Four drone arms end in clamps that stand on this plate; a 2 mm deck is screwed on top of them, 19 mm above it. Datum: centre, y forward, mm.
- Clamps on the diagonals at radii 70 and 100, with holes 11.5 either side. One takes an M3 screw from below; the other needs a fixed M3 thread for the pinch bolt, toward the y axis at 100 and away from it at 70.
- Each arm lifts 17.5 N at radius 300.
- Legs: M3 clearance at (±53.4,±69.6), (±57.9,±74.9); 80 N up at each foot, at (±103,±129).
- Battery bay: M3 clearance at (±38.4,−44), (±38.4,30).
- Circuit board on 6 mm standoffs at (±39.5,±13.4).
- A plug 30 wide passes at y 58 to 72; fixed M3 threads at (±21,69).
- On the diagonals, room ends at radius 106.
- 150 a year.

A hard landing sets the section. Along the diagonal a foot lies 94 mm outside the inner clamp, so its 80 N makes 7.5 N m there, against 4.0 from thrust. A lobe 33 mm wide, less its two holes, has a modulus of about 17 mm³ in 2 mm sheet. Alone it would see some 440 MPa, far over the yield of 6061-T6. With the deck screwed over the clamps the two sheets work as a box. I take 2 mm, to be proved by a drop test.

Carbon sheet would be lighter, but the fixed threads and standoffs are clinched, and that needs a ductile metal. So it is laser-cut aluminium, tumbled and anodised.

The outline is a 92 mm square with a lobe under each arm to radius 105, leaving 5 mm beyond the centres of the clamp holes. The circuit board's standoffs set the size of the square: a clinched M3 standoff wants about 6 mm from its centre to the edge, or the edge bulges and the grip suffers. An 88 mm square would leave them only 4.5; this one gives them 6.5. A tab 56 mm wide runs forward to y 78 and carries the plug's slot and its two nuts. A 40 mm window lightens the middle, where nothing is fixed.

CAD program (build123d, mm):

```python
"""Lower plate."""

from math import cos, radians, sin
from build123d import *

ARM_ANGLES = (45, 135, 225, 315)
M3_CLEAR = 3.4
CLINCH_HOLE = 4.2
PLATE_T, PLATE_HALF, PLATE_MARGIN, PLATE_TABS, PLATE_WINDOW = 2, 46, 5, [(28, 78)], (40, 40)
CLAMP_RS = (70, 100)
CLAMP_PITCH = 23
LEG_ANGLES = (50, 130, 230, 310)
LEG_SHIFT = 6  # it sets the legs' screws beside the arm tubes
LEG_SCREWS = (83, 90)
BAY_END = 66
BAY_SCREWS = [(x, y) for y in (-44, 30) for x in (-38.4, 38.4)]
BLADE_L = 8
PLUG_W = 30
PLUG_T = 6
PLUG_EAR = 21
PLUG_SCREWS = [(x, BAY_END + PLUG_T / 2) for x in (-PLUG_EAR, PLUG_EAR)]
POWER_SCREWS = [(x, y) for y in (-13.4, 13.4) for x in (-39.5, 39.5)]


def turned(angle, along, across=0):
    """A place in plan, given along and across a ray from the centre."""
    a = radians(angle)
    return along * cos(a) - across * sin(a), along * sin(a) + across * cos(a)


LEGS = [Pos(0, LEG_SHIFT if a < 180 else -LEG_SHIFT) * Rot(0, 0, a) for a in LEG_ANGLES]
LEG_BOLTS = [tuple((leg * Pos(r, 0)).position)[:2] for leg in LEGS for r in LEG_SCREWS]
LEG_SIDES = [1 if leg > arm else -1 for leg, arm in zip(LEG_ANGLES, ARM_ANGLES)]
CLAMP_SEATS = [(a, r, side * way) for a, side in zip(ARM_ANGLES, LEG_SIDES) for r, way in zip(CLAMP_RS, (-1, 1))]
CLAMP_BOLTS = [turned(a, r, slit * CLAMP_PITCH / 2) for a, r, slit in CLAMP_SEATS]
CLAMP_SCREWS = [turned(a, r, -slit * CLAMP_PITCH / 2) for a, r, slit in CLAMP_SEATS]


def plug_slot():
    """The way for the battery's blade plug through the plate."""
    with BuildSketch() as slot:
        with Locations((0, BAY_END + (PLUG_T - BLADE_L) / 2)):
            RectangleRounded(PLUG_W + 1.5, PLUG_T + BLADE_L + 1.5, 1)
    return slot.sketch


def frame_outline(half, margin, tabs):
    """A square with a lobe under each arm, and tabs (half width, reach) fore and aft."""
    with BuildSketch() as outline:
        Rectangle(2 * half, 2 * half)
        for angle in ARM_ANGLES[:2]:
            RectangleRounded(2 * (CLAMP_RS[1] + margin), CLAMP_PITCH + 2 * margin, margin, rotation=angle)
        for width, reach in tabs:
            with Locations((0, reach / 2)):
                RectangleRounded(2 * width, abs(reach), margin)
    return outline.sketch


with BuildPart() as plate:
    with BuildSketch():
        add(frame_outline(PLATE_HALF, PLATE_MARGIN, PLATE_TABS))
        RectangleRounded(*PLATE_WINDOW, 14, mode=Mode.SUBTRACT)
        add(plug_slot(), mode=Mode.SUBTRACT)
        with Locations(CLAMP_BOLTS + PLUG_SCREWS + POWER_SCREWS):
            Circle(CLINCH_HOLE / 2, mode=Mode.SUBTRACT)
        with Locations(CLAMP_SCREWS + LEG_BOLTS + BAY_SCREWS):
            Circle(M3_CLEAR / 2, mode=Mode.SUBTRACT)
    extrude(amount=PLATE_T)

result = plate.part
```
